A folding chair's seat, at least 350 mm each way, hangs between legs whose inner faces are 203.5 mm from the middle. From its pivot axis, a bracket each side carries it 10.5 mm below, with screws 192.5 mm out and 14 mm fore and aft. The pivots' riveted ends, 9.5 mm across, reach in to 198.2 mm from the middle. A 19.05 mm crossbar, its axis 23 mm below, slides from 214 to 13.5 mm ahead. A plate under the bar is screwed on at 28 and 44 mm either side of the middle: 237 mm ahead, 13.5 below; and 14 mm behind, 33.7 below. The sitter puts 1,100 N on the middle, and the plate pulls its rear fixing forward with up to 1,860 N. Folded, the rear legs close against the underside, and the next chair's seat lies 49 mm away. It lives in sun and rain; 200,000 a year.

This shape needs a comfortable top and a crowded underside, which points to one injection moulding in UV-stabilised polypropylene. The shell is 398 × 406 mm with a 2.7 mm wall and a skirt. The ribs are 1.7 mm thick at their edges.

Eight lengthwise runners bear on the crossbar. Six deep cross ribs, from the pivot axis rearward, carry the load out towards the brackets and take the plate's pull. In the middle, the lower edges of the rear four follow the seat's own top face, 49 mm down, so they cradle the next chair in a stack.

Twelve cored bosses with 3.8 mm pilots take 4.8 mm tapping screws. Two grooves receive the folded legs, and slots clear the ends of the pivots. Everything opens downward, so the mould needs no slides. The bosses at the brackets are the weak spot: their mouths may yield locally and need a test. With the seat tilted back 3.5° in use, an unbroken top would hold rain about 4 mm deep in its dish. A 6 mm hole near the lowest point drains it, on the middle line and 37 mm behind the pivot axis, where it falls between two cross ribs and behind the plate.

The part in CadQuery (millimetres):

```python
"""Seat."""

import cadquery as cq
from math import asin, cos, degrees, radians, sin, tan

SIDES = (-1, 1)
TUBE = 19.05
TUBE_R = TUBE / 2
SEAT_PILOT = 3.8
SEAT_BOSS = 9.6
WASHER_T = 1.6
DISC_FITTED = 0.85
STACK_PITCH = 49  # from one folded chair to the next
LEAN = 57
MAIN_X = 213
LEG_PIVOT_Y = 339
SEAT_PIVOT_Y = 503
SPACER_T = 2.5
REAR_X = MAIN_X - TUBE - 2 * SPACER_T
REAR_LEAN, WAIST_Y, WAIST_BEND, REAR_R = 45.5, 35, 7, 50
SEAT_TILT, SEAT_X, SEAT_FRONT, SEAT_REAR, SKIRT_Z = 3.5, 198.8, -281, 125, -12
SEAT_WAIST_Y, SEAT_TAPER, FRONT_BOW, REAR_BOW, FRONT_CORNER_R, REAR_CORNER_R = -35, 11, 20, 48, 90, 70
SEAT_WALL, SEAT_EDGE_R, SEAT_DRAFT = 2.7, 8, 1.5
SEAT_TOP = [(-290, 6, 2), (-150, 14, 7), (-10, 18, 10), (130, 25, 3)]  # y, height at the sides, depth of the dish
RIB, RIB_DRAFT, RIB_Z, SIDE_RIB_X, CROSS_RIB_Y = 1.7, 0.5, SKIRT_Z + 1, 160, -70
GUIDE_XS, RUNNER_XS, ARCH_YS = (28, 44), (84, 124), (0, 14, 28, 46, 68, 92)
ARCH_Z, ARCH_XS, GUSSET, CLINCH_SLOT = -42, (85, 155), 7.5, 11
DRAIN, DRAIN_Y = 6, (ARCH_YS[2] + ARCH_YS[3]) / 2  # lets rain out of the dish, between two arches and behind the guide plate
BAR_Z, BAR_PLAY = -23, 1.2
RUNNER_Z = BAR_Z + TUBE_R
PIVOT_SPAN, MAIN_TO_SEAT, REAR_TO_SEAT = SEAT_PIVOT_Y - LEG_PIVOT_Y, radians(LEAN + SEAT_TILT), radians(REAR_LEAN - SEAT_TILT)
REACH = (PIVOT_SPAN * sin(MAIN_TO_SEAT) + BAR_Z) / sin(REAR_TO_SEAT)
BAR_Y = -PIVOT_SPAN * cos(MAIN_TO_SEAT) - REACH * cos(REAR_TO_SEAT)
STOP_Y = BAR_Y - TUBE_R
FOLDED_LEAN = degrees(asin(-BAR_Z / REACH))
GROOVE_W, GROOVE_FLANK, GROOVE_R = 16, 20, 8
PLATE_W = 110
PLATE_EDGE = 10
PLATE_Z = RUNNER_Z - TUBE - BAR_PLAY
GUIDE_YS = (STOP_Y - 14, ARCH_YS[1])
GUIDE_SCREWS = [(side * x, y, z) for y, z in zip(GUIDE_YS, (RUNNER_Z, PLATE_Z)) for side in SIDES for x in GUIDE_XS]
BRACKET_T = 1.52
BRACKET_L = 42
BRACKET_W = 14
FLOOR_Z = SKIRT_Z + BRACKET_T
BRACKET_X = MAIN_X - TUBE_R - WASHER_T - DISC_FITTED
LUG_INSET, LUG_Y = 8.5, ARCH_YS[1]
LUG_X = BRACKET_X - LUG_INSET
BRACKET_SCREWS = [(side * LUG_X, end * LUG_Y, FLOOR_Z) for side in SIDES for end in SIDES]


def above(rows, drop, half_width):
    """All that lies above a face which is hollowed across x; rows of (y, height at the sides, depth)."""
    sections = []
    for y, z, depth in rows:
        left, right = (-half_width, z - drop), (half_width, z - drop)
        sections.append(
            cq.Workplane("XZ", origin=(0, y, 0))
            .moveTo(*left)
            .bezier([(0, z - drop - 2 * depth), right], includeCurrent=True)
            .lineTo(half_width, 80)
            .lineTo(-half_width, 80)
            .close()
            .val()
        )
    return cq.Workplane(obj=cq.Solid.makeLoft(sections))


def seat_body(inset, lower=0):
    """The seat as a solid, less inset on its top and sides, and reaching lower than the skirt."""
    x, front_y, rear_y = SEAT_X - inset, SEAT_FRONT + inset, SEAT_REAR - inset
    front, rear = (x - SEAT_TAPER, front_y + FRONT_BOW), (x, rear_y - REAR_BOW)
    # The sides run straight to the waist, then curve in to the front corners
    length = SEAT_WAIST_Y - front[1]
    side_r = (SEAT_TAPER**2 + length**2) / (2 * SEAT_TAPER)
    half = asin(length / side_r) / 2
    belly = (x - side_r * (1 - cos(half)), SEAT_WAIST_Y - side_r * sin(half))
    outline = (
        cq.Workplane("XY")
        .moveTo(-rear[0], rear[1])
        .lineTo(-x, SEAT_WAIST_Y)
        .threePointArc((-belly[0], belly[1]), (-front[0], front[1]))
        .threePointArc((0, front_y), front)
        .threePointArc(belly, (x, SEAT_WAIST_Y))
        .lineTo(*rear)
        .threePointArc((0, rear_y), (-rear[0], rear[1]))
        .close()
        .val()
    )
    plan = (
        cq.Sketch()
        .face(outline)
        .vertices("<Y")
        .fillet(FRONT_CORNER_R - inset)
        .reset()
        .vertices(">Y")
        .fillet(REAR_CORNER_R - inset)
        .reset()
    )
    skirt = cq.Workplane("XY", origin=(0, 0, SKIRT_Z))
    body = (
        skirt.placeSketch(plan)
        .extrude(50, taper=SEAT_DRAFT)
        .cut(above(SEAT_TOP, inset, SEAT_X + 5))
        .faces(">Z")
        .edges()
        .fillet(SEAT_EDGE_R - inset)
    )
    if lower:
        body = body.union(skirt.placeSketch(plan).extrude(-lower, taper=-SEAT_DRAFT))
    return body


def rib(start, end, bottom):
    """A drafted wall between two points of the plan, from its edge up into a shell."""
    run = cq.Vector(end[0] - start[0], end[1] - start[1], 0)
    height = 45 - bottom
    foot, head = RIB / 2, RIB / 2 + height * tan(radians(RIB_DRAFT))
    return (
        cq.Workplane(cq.Plane((start[0], start[1], bottom), (-run.y, run.x, 0), run))
        .polyline([(-foot, 0), (foot, 0), (head, height), (-head, height)])
        .close()
        .extrude(run.Length)
    )


def arches():
    """The deep cross ribs that carry the sitter out to the pivots. In a stack they cradle the next chair's seat."""
    (inner, outer), plate_end = ARCH_XS, GUIDE_YS[1] + PLATE_EDGE + 1.5
    ribs = rib((-SEAT_X, ARCH_YS[0]), (SEAT_X, ARCH_YS[0]), ARCH_Z)
    for y in ARCH_YS[1:]:
        ribs = ribs.union(rib((-SEAT_X, y), (SEAT_X, y), ARCH_Z))
    for side in SIDES:
        ribs = ribs.cut(
            cq.Workplane("XZ")
            .polyline([(side * inner, ARCH_Z), (side * SEAT_X, ARCH_Z), (side * SEAT_X, RIB_Z), (side * outer, RIB_Z)])
            .close()
            .extrude(SEAT_REAR, both=True)
        )
    ribs = ribs.intersect(above(SEAT_TOP, STACK_PITCH, SEAT_X + 5))
    # A shallow bed for the guide plate
    bed_x = (PLATE_W + 50) / 2
    top_x = bed_x - 8 / tan(radians(20))
    bed = (
        cq.Workplane("XZ", origin=(0, plate_end, PLATE_Z))
        .polyline([(-bed_x, -8), (bed_x, -8), (top_x, 0), (-top_x, 0)])
        .close()
        .extrude(-BAR_Y)
    )
    return ribs.cut(bed)


def web(x):
    """A runner through the guide plate's bosses, deepened between the arches to take the plate's pull."""
    first, _, third, _, fifth, _ = ARCH_YS
    return (
        cq.Workplane("YZ")
        .polyline([(SEAT_FRONT, RUNNER_Z), (first - GUSSET, RUNNER_Z), (first, RUNNER_Z - GUSSET), (first, PLATE_Z), (third, PLATE_Z),
                   (fifth, RUNNER_Z), (fifth, 30), (SEAT_FRONT, 30)])
        .close()
        .extrude(SEAT_X, both=True)
        .intersect(rib((x, SEAT_FRONT), (x, fifth), PLATE_Z))
    )


def seat_ribs():
    walls = [rib((-SEAT_X, y), (SEAT_X, y), RIB_Z) for y in (GUIDE_YS[0], CROSS_RIB_Y, -LUG_Y)]
    for side in SIDES:
        # The runners bear on the crossbar
        walls += [web(side * x) for x in GUIDE_XS]
        walls += [rib((side * x, SEAT_FRONT), (side * x, SEAT_REAR), RUNNER_Z) for x in RUNNER_XS]
        walls.append(rib((side * SIDE_RIB_X, GUIDE_YS[0]), (side * SIDE_RIB_X, -LUG_Y), RIB_Z))
        walls.append(rib((side * (LUG_X - 3), -LUG_Y), (side * (LUG_X - 3), LUG_Y), FLOOR_Z))
    walls.append(rib((0, ARCH_YS[3]), (0, SEAT_REAR), RIB_Z))

    ribs = arches()
    for wall in walls:
        ribs = ribs.union(wall)
    screws = [cq.Vector(*screw) for screw in GUIDE_SCREWS + BRACKET_SCREWS]
    for screw in screws:
        ribs = ribs.union(cq.Workplane(obj=cq.Solid.makeCone(SEAT_BOSS / 2, SEAT_BOSS / 2 + 0.45, 50, screw)))
    for screw in screws:
        ribs = ribs.cut(cq.Workplane(obj=cq.Solid.makeCone(SEAT_PILOT / 2, SEAT_PILOT / 2 - 0.2, 50, screw)))
    return ribs.intersect(seat_body(SEAT_WALL / 2, 35))


def seat_reliefs():
    """The grooves that the folded rear legs lie in, the slots that go over the pivot rivets' clinches, and the beds of the brackets."""
    lean, depth = radians(FOLDED_LEAN), 20
    folded = cq.Plane((0, PIVOT_SPAN, 0), (1, 0, 0), (0, sin(lean), -cos(lean)))
    corners = [
        folded.toWorldCoords(corner)
        for corner in (
            (REAR_X, 0),
            (REAR_X, WAIST_Y),
            (REAR_X - (REACH - WAIST_Y) * tan(radians(WAIST_BEND)), REACH),
            (RUNNER_XS[-1] - 2, REACH),
        )
    ]
    path = cq.Wire.makePolygon(corners).fillet(REAR_R)
    section = (
        cq.Sketch()
        .push([(0, TUBE_R - depth / 2)])
        .trapezoid(GROOVE_W + 2 * depth * tan(radians(GROOVE_FLANK)), depth, 90 - GROOVE_FLANK)
        .reset()
        .vertices(">Y")
        .fillet(GROOVE_R)
        .reset()
    )
    groove = (
        cq.Workplane(cq.Plane(corners[0], (1, 0, 0), folded.yDir))
        .placeSketch(section)
        .sweep(path, transition="transformed")
    )

    slot_h = CLINCH_SLOT / 2 - SKIRT_Z
    slot = (
        cq.Sketch()
        .push([(0, SKIRT_Z + slot_h / 2)])
        .trapezoid(CLINCH_SLOT + 1.5, slot_h, 87)
        .reset()
        .vertices(">Y")
        .fillet(CLINCH_SLOT / 2 - 0.5)
        .reset()
    )
    clinch = cq.Workplane("YZ", origin=(LUG_X, 0, 0)).placeSketch(slot).extrude(LUG_INSET)

    bed = (
        cq.Workplane("XY", origin=(BRACKET_X, 0, SKIRT_Z))
        .rect(2 * BRACKET_W + 2, BRACKET_L + 0.6)
        .extrude(BRACKET_T, taper=5)
    )
    return groove.union(clinch).union(bed).mirror("YZ", union=True)


seat = (
    seat_body(0)
    .cut(seat_body(SEAT_WALL))
    .union(seat_ribs())
    .cut(seat_reliefs())
    .cut(cq.Workplane("XY", origin=(0, DRAIN_Y, 0)).circle(DRAIN / 2).extrude(40))
)

result = seat
```
